One part serves as handle and latch of a small cabinet door with a sponge seal. All positions are from its upright pivot axis and its mid-height.

- Pivot: two 4 mm pins stand out 2.5 mm from door ears that end 45.5 mm up and down.
- Keepers: two fixed rounds of 1.2 mm radius, 5.3 mm left and 11.3 mm behind, in windows 7 mm high centred 47.5 mm up and down.
- Shutting it draws the door in by 1.6 mm against 8 N per keeper. It then stays shut by itself.
- Opening takes at most 20 N from one finger. It swings out 45 degrees.
- Two spring leaves on the door, 18.5 mm right and 29.5 mm up and down, must hold it out. Their ends lie 1.3 mm behind the axis.
- The cabinet wall, 4.5 mm left, begins 6 mm behind the axis, but 7.5 mm between 23 and 52 mm up and down.
- The door's border lies 11 mm behind and reaches 7 mm right. From 44 to 52 mm up and down it is open for the hooks, back to the door's face at 18.8 mm.
- The door stops the paddle both ways: shut, its floor rests on the ears, which reach 28 mm right and 4 mm in front of the axis; open, each hook's back meets a post 12 mm right, in the border's opening.
- No metal; 9,000 a year.

To stay shut without a spring, the hooks go past centre: their load line passes 12.5 × sin 7° = 1.5 mm beyond the pivot, so the seal's push turns the paddle inward. Ramps at the toes draw the door in first.

Each hook grows from the 3 mm upper or lower rim, with a shank about 6 mm deep. Its toe is weakest, 2.8 mm deep at the root: 8 N at 2.1 mm from there gives 17 / 4 = 4 MPa in bending, low enough for polycarbonate under lasting load.

The grip is a shallow tray, 98 mm tall, whose blunt tip lies about 52 mm from the pivot for leverage. Two cross ribs carry cams with noses at 20 mm radius, which push past the leaves and are then held by them. On the pivot side the middle 46 mm is cut away to clear the wall.

It is injection moulded, open at the back with 1 degree of draft. Two slides form the hooks and pin holes.

The part in FreeCAD (millimetres):

```python
"""Paddle."""

import FreeCAD as App
import Part
from FreeCAD import Vector
from math import atan2, cos, degrees, hypot, radians, sin, tan

DRAFT = 0.5
HOOD_X = -113.5
NOTCH_FROM = 23
KEEPER_R = 1.2
KEEPER_X, KEEPER_Y = HOOD_X + KEEPER_R, 5.3
PIVOT_X, PIVOT_Y = -107, -6
PADDLE_H, SHOULDER_X, TIP_X, SHOULDER_R, TIP_R = 98, 34.5, 54.5, 6, 25
KNUCKLE_R, SKIRT_END, PADDLE_BACK = 6.5, -3, 10
PADDLE_T, PADDLE_RIM, PADDLE_DRAFT, CROSS_Z, CROSS_T, TIE_X = 2.5, 3, 1, 29.5, 1.8, 4
FIELD, FIELD_DEPTH = [(15, 7), (20, 12), (20, 24), (38, 24), (46, 0)], 0.6  # upper half of the sunk thumb field
HOOK_Z = (PADDLE_H - PADDLE_RIM) / 2
PAST_CENTRE = 7
HOOK_END = 19
HOOK_R = 0.6
HOOK_ANGLE = degrees(atan2(KEEPER_Y - PIVOT_Y, KEEPER_X - PIVOT_X)) + PAST_CENTRE
HOOK_FACE = hypot(KEEPER_X - PIVOT_X, KEEPER_Y - PIVOT_Y) * cos(radians(PAST_CENTRE)) + KEEPER_R
RAMP = [(0, -3.6), (0, -0.7), (0.6, 0.3), (2, 1), (3.4, 1)]  # from throat to toe: rise from the hook's face, and across its load line
HEEL, SHANK_X = (-1, 18), -2.5
LEAF_X = 18.5
LEAF_ROOM = 6
CAM = [(20, 22), (19, 40), (19, 52), (18, 56)]  # by radius and angle: nose, ramp, dwell and tip
PIN_D = 4
PLAY = 0.2


def polar(radius, angle, centre=(0, 0)):
    """A point in plan, by its distance and direction from a centre."""
    return (centre[0] + radius * cos(radians(angle)), centre[1] + radius * sin(radians(angle)))


def rounded(points, radii=None, inset=0):
    """A closed wire with a radius at each corner, 0 for a sharp one, drawn in by an inset."""
    radii = radii or [0] * len(points)
    corners = []
    for i, (point, radius) in enumerate(zip(points, radii)):
        back = (points[i - 1] - point).normalize()
        onward = (points[(i + 1) % len(points)] - point).normalize()
        inward = (back + onward).normalize()
        half = back.getAngle(inward)
        corner = point + inward * (inset / sin(half))
        r = radius - inset if radius else 0
        reach = r / tan(half)
        corners.append((corner + back * reach, corner + inward * (r / sin(half) - r), corner + onward * reach))
    edges = []
    for i, (start, middle, end) in enumerate(corners):
        edges.append(Part.LineSegment(corners[i - 1][2], start).toShape())
        if radii[i]:
            edges.append(Part.Arc(start, middle, end).toShape())
    return Part.Wire(edges)


def slab(points, radii=None):
    """A polygon in plan, run out past both ends of the paddle."""
    wire = rounded([Vector(x, y, -PADDLE_H) for x, y in points], radii)
    return Part.Face(wire).extrude(Vector(0, 0, 2 * PADDLE_H))


def drafted(points, start, end, draft, radii=None, inset=0):
    """A polygon seen from the front, run from one y to another and narrowed by its draft."""
    narrowing = abs(end - start) * tan(radians(draft))
    first = rounded([Vector(x, start, z) for x, z in points], radii, inset)
    last = rounded([Vector(x, end, z) for x, z in points], radii, inset + narrowing)
    return Part.makeLoft([first, last], True, True)


def rectangle(x0, x1, half):
    """Corners of a rectangle seen from the front, centred in height."""
    return [(x0, -half), (x1, -half), (x1, half), (x0, half)]


def paddle_block(inset, floor):
    """The paddle seen from the front, run out past the knuckle, from the open back to a floor."""
    half = PADDLE_H / 2
    points = [(-HOOK_END, -half), (SHOULDER_X, -half), (TIP_X, 0), (SHOULDER_X, half), (-HOOK_END, half)]
    return drafted(points, HOOK_END, floor, PADDLE_DRAFT, [0, SHOULDER_R, TIP_R, SHOULDER_R, 0], inset)


def tray(inset, floor, radius):
    """A drafted block from the open back to a floor with rounded edges."""
    block = paddle_block(inset, floor)
    bottom = min(block.Faces, key=lambda face: face.CenterOfMass.y)
    return block.makeFillet(radius, bottom.Edges)


def sunk(points):
    """A bevelled pocket in the front."""
    return drafted(points, -KNUCKLE_R, FIELD_DEPTH - KNUCKLE_R, 30)


inside = PADDLE_T - KNUCKLE_R

# cross ribs with the detent's cams, and the rib that ties them
rib_block = drafted(rectangle(TIE_X, TIP_X, CROSS_Z + CROSS_T / 2), inside, HOOK_END, DRAFT)
# The gap between the ribs is widest at the back
widening = (HOOK_END - inside) * tan(radians(DRAFT))
rib_gap = drafted(
    rectangle(TIE_X + CROSS_T, TIP_X, CROSS_Z - CROSS_T / 2), HOOK_END, -KNUCKLE_R, DRAFT, inset=-widening
)
cam = [polar(*point) for point in CAM]
rib_side = (
    slab([(0, inside), (TIP_X, inside), (TIP_X, PADDLE_BACK), (0, PADDLE_BACK)])
    .cut(slab([(cam[1][0], 0), (LEAF_X + LEAF_ROOM, 0), (LEAF_X + LEAF_ROOM + 1, PADDLE_BACK), (cam[1][0], PADDLE_BACK)]))
    .fuse(slab([(cam[-1][0] - 1, 0), (cam[0][0] + 0.1, 0), *cam]))
)
# The ribs end halfway into the rim
ribs = rib_block.cut(rib_gap).common(paddle_block(PADDLE_RIM / 2, inside)).common(rib_side)

# Tray, open at the back
paddle = tray(0, -KNUCKLE_R, PADDLE_RIM / 2).cut(tray(PADDLE_RIM, inside, HOOK_R))

# Knuckles, and the hooks on the upper and lower rim: a ramp that draws the door in, then a flat that lies past centre
ramp = [polar(across, HOOK_ANGLE + 90, polar(HOOK_FACE + rise, HOOK_ANGLE)) for rise, across in RAMP]
hook = slab(
    [(SHANK_X, 0), (sum(HEEL), 0), HEEL, *ramp[::-1], (SHANK_X, PADDLE_BACK + 1)],
    [0, 0, 0] + [HOOK_R] * (len(ramp) + 1),
)
sides = Part.makePolygon([
    Vector(0, -KNUCKLE_R, -PADDLE_H),
    Vector(TIP_X, -KNUCKLE_R, -PADDLE_H),
    Vector(TIP_X, PADDLE_BACK, -PADDLE_H),
    Vector(0, PADDLE_BACK, -PADDLE_H),
    Vector(0, KNUCKLE_R, -PADDLE_H),
])
knuckle = Part.Arc(
    Vector(0, KNUCKLE_R, -PADDLE_H), Vector(-KNUCKLE_R, 0, -PADDLE_H), Vector(0, -KNUCKLE_R, -PADDLE_H)
).toShape()
plan = Part.Face(Part.Wire(sides.Edges + [knuckle])).extrude(Vector(0, 0, 2 * PADDLE_H)).fuse(hook)
paddle = paddle.common(plan)

# Rounded ends of the two arms
skirt = (
    Part.makeCylinder(KNUCKLE_R, 2 * HOOK_Z, Vector(0, 0, -HOOK_Z))
    .cut(Part.makeCylinder(-inside, 2 * HOOK_Z, Vector(0, 0, -HOOK_Z)))
    .common(Part.makeBox(KNUCKLE_R, KNUCKLE_R, PADDLE_H, Vector(-KNUCKLE_R, SKIRT_END - KNUCKLE_R, -PADDLE_H / 2)))
)
notch = Part.makeBox(
    2 * KNUCKLE_R, 4 * KNUCKLE_R, 2 * NOTCH_FROM, Vector(-2 * KNUCKLE_R, -2 * KNUCKLE_R, -NOTCH_FROM)
)
paddle = paddle.fuse(skirt).cut(notch).fuse(ribs).removeSplitter()

# Thumb field: a broad part, and a nose whose flanks run on into it
(x0, z0), (x1, z1) = FIELD[:2]
nose = [(x0, z0), (2 * x1 - x0, 2 * z1 - z0)]
field = sunk([(x, -z) for x, z in FIELD[2:]] + FIELD[-2:1:-1]).fuse(sunk([(x, -z) for x, z in nose] + nose[::-1]))
pin = Part.makeCylinder((PIN_D + PLAY) / 2, PADDLE_H, Vector(0, 0, -PADDLE_H / 2))

result = paddle.cut(field).cut(pin).removeSplitter()
Part.show(result)
```
